Two road wheels of a rubber-tracked robot share a rocking bogie. Design its side plate, used in pairs, at 160 a year.

Measured from the rocking axis, with y up:
- The axis is a plastic sleeve with a 25.8 mm outside diameter.
- Wheel axles sit at (-65, -58) and (65, -58), with end spigots 14.8 mm in diameter and 5 mm long.
- A fixed 19.85 mm post at (0, 43) crosses the plate and has to stop the rocking at 10 degrees either way.
- The plate has 8.5 mm of room across its thickness.
- Worst case: half of the loaded robot, 1.8 kN, comes down on one wheel with the bogie against its stop. Each plate takes half.
- It runs in mud, stones and hose water.

With the bogie tilted to its stop, the raised wheel is 74 mm from the axis, measured horizontally. Its 0.9 kN puts 67 N m into each plate, and the stop post answers with 67 / 0.043 = 1.6 kN. A flat S355 plate, 6 mm thick, laser-cut and powder-coated, carries that without bends or welds. The thickness also exceeds the 5 mm spigots, so the axle bolts can clamp it. The pivot bore and both axle holes are masked from the powder: 0.08 mm on each wall would take 0.16 of their 0.2 mm clearance. Both faces are masked too, 22 mm across at each axle hole, because powder creeps under a bolt and slackens it.

The post runs in a curved slot, 21 mm wide, centred above the axis. The slot's ends stop the bogie at 10 degrees each way, and 8.5 mm of metal surrounds them.

The plate is roughly a triangle: two rounded feet at the axles, with 11.5 mm round each hole, and a head round the slot. Its lower edge is hollowed between the wheels and still leaves 27 mm under the pivot bore. That strip alone would see 67,000 / (6 × 27² / 6) = 92 MPa, so the hollow costs no needed strength.

CAD program (CadQuery, mm):

```python
"""Bogie plate."""

from math import acos, atan2, cos, degrees, dist, radians, sin
import cadquery as cq

TRACK_IN = 8
TRACK_OUT = 7
TREAD_H = 12
WHEEL_R = 60
WHEEL_Z = WHEEL_R + TRACK_IN + TRACK_OUT + TREAD_H
PLATE_T = 6
PIVOT_Z = 145
ARM_AXLE = (95, WHEEL_Z - PIVOT_Z)
BOGIE_HALF, BOGIE_STOP, BOGIE_SWING = 65, 43, 10
POST_D = 19.85
SLEEVE_D = 26
PILOT_HOLE = 15


def polar(r, angle, center=(0, 0)):
    return center[0] + r * cos(radians(angle)), center[1] + r * sin(radians(angle))


def tangents(circles):
    """For a band laid anticlockwise round (u, v, radius): the angle of each straight's outward normal."""
    return [degrees(atan2(b[1] - a[1], b[0] - a[0]) - acos((a[2] - b[2]) / dist(a[:2], b[:2]))) for a, b in zip(circles, [*circles[1:], circles[0]])]


def band(circles):
    """The outline of that band; a negative radius makes a hollow corner."""
    normals = tangents(circles)
    on = lambda c, angle: polar(c[2], angle, c[:2])
    outline = cq.Workplane("XY").moveTo(*on(circles[0], normals[-1]))
    for k, c in enumerate(circles):
        a, b = normals[k - 1], normals[k]
        sweep = (b - a) % 360 - (360 if c[2] < 0 else 0)
        outline = outline.threePointArc(on(c, a + sweep / 2), on(c, b)).lineTo(*on(circles[(k + 1) % len(circles)], b))
    return outline.close()


def arc_slot(radius, start, sweep, width):
    end, r = start + sweep, width / 2
    return (
        cq.Workplane("XY")
        .moveTo(*polar(radius + r, start))
        .threePointArc(polar(radius + r, start + sweep / 2), polar(radius + r, end))
        .threePointArc(polar(r, end + 90, polar(radius, end)), polar(radius - r, end))
        .threePointArc(polar(radius - r, start + sweep / 2), polar(radius - r, start))
        .threePointArc(polar(r, start - 90, polar(radius, start)), polar(radius + r, start))
        .close()
    )


def stop_slot(radius, start, swing):
    """The curved slot whose ends meet the stop post."""
    width = 21
    spare = degrees(((width - POST_D) / 2 - 0.1) / radius)
    return arc_slot(radius, start + spare, swing - 2 * spare, width)


def make_bogie_plate():
    top, axles = PLATE_T / 2, [(s * BOGIE_HALF, ARM_AXLE[1]) for s in (-1, 1)]
    plate = band([(*axles[0], 19), (0, -80, -40), (*axles[1], 19), (*polar(BOGIE_STOP, 90 - BOGIE_SWING), 19), (*polar(BOGIE_STOP, 90 + BOGIE_SWING), 19)]).extrude(top, both=True)
    slot = stop_slot(BOGIE_STOP, 90 - BOGIE_SWING, 2 * BOGIE_SWING).extrude(top, both=True)
    return (
        plate.cut(slot)
        .faces(">Z")
        .workplane(origin=(0, 0, top))
        .hole(SLEEVE_D)
        .pushPoints(axles)
        .hole(PILOT_HOLE)
    )


result = make_bogie_plate()
```
